This covers the belt and bearings of a swivelling cutter head and shields the operator from most of the wheel.

Origin at the wheel's centre, x rearward, y along the spindle with the wheel nut on the + side, z up. The wheel is 60.3 × 6.35 mm and must stand about 5 mm out at the front. The bearing block fills y −46.5 to −8.5 and z ±18, and an earth contact reaches y = −57. Two M4 pillars under the block end at z = −30, at (18, −41) and (35, −41). A round plate closes the rear at x = 52. An inner wall at y −8.5 to −7 has a tab on top, x 34 to 48, that wants holding.

The + side stays open for wheel changes. A separate guard closes it, held by an M4 thumb screw at (1, −49) on top. The head turns 22° each way above a table 55 mm below the origin. A gauge on the vise passes the front's lower edge, out to y = −15. Brass chips; 150 a year.

A box open at the rear and at the nut's side folds from one blank, so I laser-cut and fold 1.5 mm DC01 and powder coat it. It measures 76.5 × 86 × 71.5 mm.

The front is at x = −25, which lets the wheel stand out 5.2 mm. The top at z = 40 leaves 8 mm over the wheel. The side at y = −61 clears the earth contact by 2.5 mm. The floor rests on the pillars at −30, and its outer corner sets the swing: 31.5 × cos 22° + 61 × sin 22° = 52 mm down, 3 mm above the table.

The wheel's opening in the front starts at y = −8 and goes up to z = 22; at x = −25 the wheel is only ±17 high. Below z = −11.5 it widens to y = −15.5 for the gauge.

A 2.2 mm slot in the top takes the inner wall's tab. The thumb screw gets a clinch nut, since 1.5 mm sheet holds too little thread.

CAD program (FreeCAD, mm):

```python
"""Head cover."""

import FreeCAD as App
import Part
from FreeCAD import Vector

X, Y, Z = Vector(1, 0, 0), Vector(0, 1, 0), Vector(0, 0, 1)


def span(size, middle=0):
    return middle - size / 2, middle + size / 2


CLEAR = {3: 3.4, 4: 4.5, 5: 5.5, 6: 6.6, 8: 9}
CLINCH_HOLE = {3: 4.2, 4: 5.4}
SHEET = 1.5
PLATE_X = 52
COVER_X, COVER_Y, COVER_Z, COVER_NOTCH = -25, (-61, 25), (-31.5, 40), (-8, 22)
GAUGE_ROOM = (7.5, 20)  # the opening widens below, where the tilted head passes the lowered gauge
THUMB_SCREW = Vector(1, -49, COVER_Z[1])
BLOCK_Y = (-46.5, -8.5)
COVER_SCREWS = [Vector(x, -41, COVER_Z[0]) for x in (18, 35)]
BAFFLE_TAB = (34, 48)  # stands in a slot of the cover's top, under the guard


def block(xs, ys, zs):
    """A box between coordinates."""
    return Part.makeBox(xs[1] - xs[0], ys[1] - ys[0], zs[1] - zs[0], Vector(xs[0], ys[0], zs[0]))


def folded(points, normal, t=SHEET):
    """The section of folded sheet: one face runs through the points, the metal lies to their left, and the inside radii equal t.

    The bends are square and turn left, seen against the normal.
    """
    ways = [(b - a).normalize() for a, b in zip(points, points[1:])]
    lefts = [normal.cross(way) for way in ways]
    other = [points[0] + lefts[0] * t]
    other += [p + (a + b) * t for p, a, b in zip(points[1:-1], lefts, lefts[1:])]
    other.append(points[-1] + lefts[-1] * t)

    bends = len(points) - 2
    corners = points + other[::-1]
    radii = [0] + [2 * t] * bends + [0, 0] + [t] * bends + [0]
    edges = []
    last = corners[0]
    for k in range(1, len(corners)):
        p, r = corners[k], radii[k]
        if r:
            u = (corners[k - 1] - p).normalize()
            v = (corners[k + 1] - p).normalize()
            start, end = p + u * r, p + v * r
            middle = p + (u + v) * (r * (1 - 0.5 ** 0.5))
            edges.append(Part.LineSegment(last, start).toShape())
            edges.append(Part.Arc(start, middle, end).toShape())
            last = end
        else:
            edges.append(Part.LineSegment(last, p).toShape())
            last = p
    edges.append(Part.LineSegment(last, corners[0]).toShape())
    return Part.Face(Part.Wire(edges))


def fold(points, normal, length, t=SHEET):
    """Folded sheet that runs from its section along the normal."""
    return folded(points, normal, t).extrude(normal * length)


(y0, y1), (z0, z1), gap, back = COVER_Y, COVER_Z, 2 * SHEET + 1, PLATE_X - 0.5

x = COVER_X + gap
wrap = fold([Vector(x, y1, z1), Vector(x, y0, z1), Vector(x, y0, z0), Vector(x, COVER_NOTCH[0], z0)], X, back - x)
side = fold([Vector(x, y1, z1), Vector(COVER_X, y1, z1), Vector(COVER_X, y1, z0)], -Y, y1 - y0 - gap)
cover = wrap.multiFuse([
    side,
    block((COVER_X, COVER_X + SHEET), (y0, y0 + gap), (z0, z1 - gap)),
    block((COVER_X + SHEET + 0.5, COVER_X + gap), (y0, y0 + SHEET), (z0 + gap, z1 - gap)),
]).removeSplitter()

# the wheel's opening
outline = [
    (y1, z0),
    (y1, COVER_NOTCH[1]),
    COVER_NOTCH,
    (COVER_NOTCH[0], z0 + GAUGE_ROOM[1]),
    (COVER_NOTCH[0] - GAUGE_ROOM[0], z0),
    (y1, z0),
]
opening = Part.Face(Part.makePolygon([Vector(COVER_X, y, z) for y, z in outline])).extrude(X * SHEET)
cover = cover.cut(opening)

cover = cover.cut(block((BAFFLE_TAB[0] - 1, back), span(SHEET + 0.7, BLOCK_Y[1] + SHEET / 2), (z1 - SHEET, z1)))
for place in COVER_SCREWS:
    cover = cover.cut(Part.makeCylinder(CLEAR[4] / 2, SHEET, place, Z))
cover = cover.cut(Part.makeCylinder(CLINCH_HOLE[4] / 2, SHEET, THUMB_SCREW, -Z))

result = cover.removeSplitter()
Part.show(result)
```
